- Guards the front edge of a quadcopter's bottom plate when the 0.83 kg aircraft noses into grass or gravel on landing.
- The plate is 2.5 mm thick. Right half of its edge, in mm from the centre line (x) and the motors' midpoint (y, nose negative): (0, -128.3), (6.3, -126.6), (9.7, -130.4), (14.6, -126.2), (18, -119.5), (18, -112), with rounded corners. The left half mirrors it.
- Two M3 button-head screws, heads 5.7 across and 1.65 high, come from below at (±15, -116.5) and thread into posts on the plate.
- The aircraft stands on other screw heads, 3 mm below the plate's underside; nothing here may hang lower.
- 400 a year, in a bright colour so that the pilot can see which end is the nose.

The plate's edge needs a rim in front and a floor beneath. I make one tray of both and print it in PA12, since 400 a year doesn't pay for a mould and the contour costs nothing extra in powder.

The floor is 2.7 mm thick and ends 0.3 mm above the ground. The wall is 1.8 mm thick, stands 0.3 mm off the plate's edge so that a printed part still slips on, and rises 0.2 mm past the plate's top. A 1.2 mm chamfer along the bottom of the front and sides lets the nose ride over stalks.

The screw heads sit 1.7 mm deep, which keeps them 0.35 mm off the ground, with 1 mm of floor left above them. The tray ends 5 mm behind the screws. PA12 is hard: it takes the scrapes but does little to soften a blow.

Two sizes allow for the powder print. It can come out some 0.3 mm thicker, so a floor of the full 3 mm could hang 0.3 mm too low and its screw heads 0.25 mm; the 2.7 mm floor keeps both within the limit. Beside each screw the chamfer would leave a 1.2 mm wall a lip only 0.2 mm thick at the bottom, too thin to print soundly; the 1.8 mm wall makes the lip 0.8 mm.

The part in OpenSCAD (millimetres):

```openscad
// Bumper. A tray under the nose plate, held by the two front lower screws.

$fn = 96;
eps = 0.001;

NOSE_Z = 3;  // the frame stands on the heads of its arm screws, and under a pack leans 1.5 degrees back onto the rear motor screws
NOSE_POST = [15, -116.5];
TOP_HOLE = 3.4;
CORNER = 1.2;  // radius at the inside corners of the plate's front edge
NOSE_FRONT = [[0, -128.3, 12], [6.3, -126.6, CORNER], [9.7, -130.4, 1], [14.6, -126.2, 8], [18, -119.5, 12], [18, -112, 6]];
BUMPER_WALL = 1.8;  // the wall leaves a 0.8 mm lip between chamfer and screw recess
BUMPER_HIGH = 5.7;
BUMPER_BACK = -111.5;
BUMPER_PLAY = 0.3;
BUMPER_RAMP = 1.2;
BUMPER_LIFT = 0.3;  // from the ground (z = 0) to the underside, since a powder print can come out so much thicker
BUMPER_SEAT = 1.7;
BUMPER_SEAT_D = 6.2;

// The nose is three overlapping convex pieces: a middle and a lobe on each side.
// Their straight front edges run on past the notch between them, into the plate.
tip = NOSE_FRONT[0];
notch = NOSE_FRONT[1];
lobe = NOSE_FRONT[2];
back = BUMPER_BACK + 10;
inner = 2 * notch - tip;
cross_y = notch.y + (notch.y - lobe.y) * notch.x / (lobe.x - notch.x);

MIDDLE = [tip, [inner.x, inner.y, 0], [inner.x, back, 0], [-inner.x, back, 0], [-inner.x, inner.y, 0]];
LOBE = [lobe, NOSE_FRONT[3], NOSE_FRONT[4], [NOSE_FRONT[5].x, back, 0], [0, back, 0], [0, cross_y, 0]];

function xy(p) = [p.x, p.y];
function unit(v) = v / norm(v);

// Points of the arc at one corner of a counterclockwise convex outline.
function arc(before, corner, after, steps = 24) =
    let (
        p = xy(corner),
        r = corner[2],
        a = unit(xy(before) - p),
        b = unit(xy(after) - p),
        half = acos(a * b) / 2,
        inward = unit(a + b),
        centre = p + inward * r / sin(half),
        middle = atan2(-inward.y, -inward.x)
    )
    r == 0 ? [p] : [
        for (i = [0:steps])
            let (t = middle + (90 - half) * (2 * i / steps - 1))
            centre + r * [cos(t), sin(t)]
    ];

// A face inside straight edges with a radius at each corner.
module rounded(corners) {
    n = len(corners);
    polygon([
        for (i = [0:n - 1])
            each arc(corners[(i + n - 1) % n], corners[i], corners[(i + 1) % n])
    ]);
}

module both() {
    children();
    mirror([1, 0, 0]) children();
}

module nose() {
    offset(r = -CORNER) offset(delta = CORNER) {
        rounded(MIDDLE);
        both() rounded(LOBE);
    }
}

// One convex piece of the tray's outside, chamfered around its underside.
module block(corners) {
    hull() {
        translate([0, 0, BUMPER_LIFT])
            linear_extrude(eps)
                offset(r = BUMPER_WALL + BUMPER_PLAY - BUMPER_RAMP) rounded(corners);
        translate([0, 0, BUMPER_LIFT + BUMPER_RAMP])
            linear_extrude(BUMPER_HIGH - BUMPER_LIFT - BUMPER_RAMP)
                offset(r = BUMPER_WALL + BUMPER_PLAY) rounded(corners);
    }
}

module screw_hole() {
    translate([0, 0, BUMPER_LIFT - 1]) {
        cylinder(d = TOP_HOLE, h = NOSE_Z - BUMPER_LIFT + 2);
        cylinder(d = BUMPER_SEAT_D, h = BUMPER_SEAT + 1);
    }
}

difference() {
    union() {
        block(MIDDLE);
        both() block(LOBE);
    }
    translate([0, 0, NOSE_Z])
        linear_extrude(BUMPER_HIGH)
            offset(r = BUMPER_PLAY) nose();
    translate([-50, BUMPER_BACK, -1])
        cube([100, 50, BUMPER_HIGH + 2]);
    both() translate(NOSE_POST) screw_hole();
}
```
